- Job: joins a track's idler axle to the two rods on which it slides to tension the belt.
- Datum: the idler's axis (x = 0, y = 0) and the plane of the rods (z = 0, z outboard). The rods run toward +x.
- Rods: 12 mm, hardened, at y = ±27, each with an M5 thread in its front end.
- Idler pin: 14 mm spigot, 10.5 mm long, entering from inboard, with an M6 thread in its end. Its shoulder sits at z = -8.
- The wheel's hub turns inboard of z = -9. The wheel's middle plane is at z = -25.
- An M8 bolt pushes toward -x at y = 0, z = 0 with 580 N. The belt pulls back with as much, at the wheel's middle plane.
- Worst load: 780 N across the rods, at the wheel's middle plane.
- Outdoors, in mud and water.
- 50 a year.

The wheel hangs to one side, so the pin's seat has to resist tilting. Ground and belt together load it with √(780² + 580²) = 970 N. About 9.5 mm of the spigot bears, and the load acts 22 mm from its middle: 970 × 22 = 21 N m. The edge pressure is 970 / (14 × 9.5) + 6 × 21,000 / (14 × 9.5²) = 107 MPa, well under the yield of 6061-T6. So a plain aluminium block will do, milled and black anodised.

It measures 20 × 72 × 16 mm. That leaves 3 mm beyond each rod seat at the ends and 2 mm above and below. The rods sit 15 mm deep, so they are held square. Countersunk M5 screws pull them in through the remaining 5 mm.

The pin's bore is 11 mm deep, 0.5 mm more than the spigot, so the shoulder seats first. A countersunk M6 draws it home from outboard. The face toward the rods stays flat for the M8 bolt.

The model, in CadQuery:

```python
"""Idler carrier."""

import cadquery as cq

IDLER_SPIGOT = (14, 11)
ROD_D = 12
ROD_GAP = 54
ROD_SEAT = 15
CARRIER = (20, 72, 16)
CLEAR = {2: 2.4, 2.5: 2.9, 3: 3.4, 4: 4.5, 5: 5.5, 6: 6.6, 8: 9, 10: 11}
LEAD_IN = 0.5


def seat(spots, d, depth):
    """A bore that something fits into, with its lead-in."""
    return spots.cskHole(d, d + 2 * LEAD_IN, 90, depth)


def countersink(spots, m, depth):
    """For ISO 10642 heads."""
    return spots.cskHole(CLEAR[m], 2.24 * m, 90, depth)


def on_face(part, selector):
    return part.faces(selector).workplane(origin=(0, 0, 0))


RODS = [(s * ROD_GAP / 2, 0) for s in (1, -1)]

carrier = cq.Workplane("XY").box(*CARRIER)
carrier = seat(on_face(carrier, ">X").pushPoints(RODS), ROD_D, ROD_SEAT)
carrier = countersink(on_face(carrier, "<X").pushPoints(RODS), 5, CARRIER[0] - ROD_SEAT)
carrier = seat(on_face(carrier, "<Z").pushPoints([(0, 0)]), IDLER_SPIGOT[0] + 0.02, IDLER_SPIGOT[1])
carrier = countersink(on_face(carrier, ">Z").pushPoints([(0, 0)]), 6, CARRIER[2])

result = carrier
```
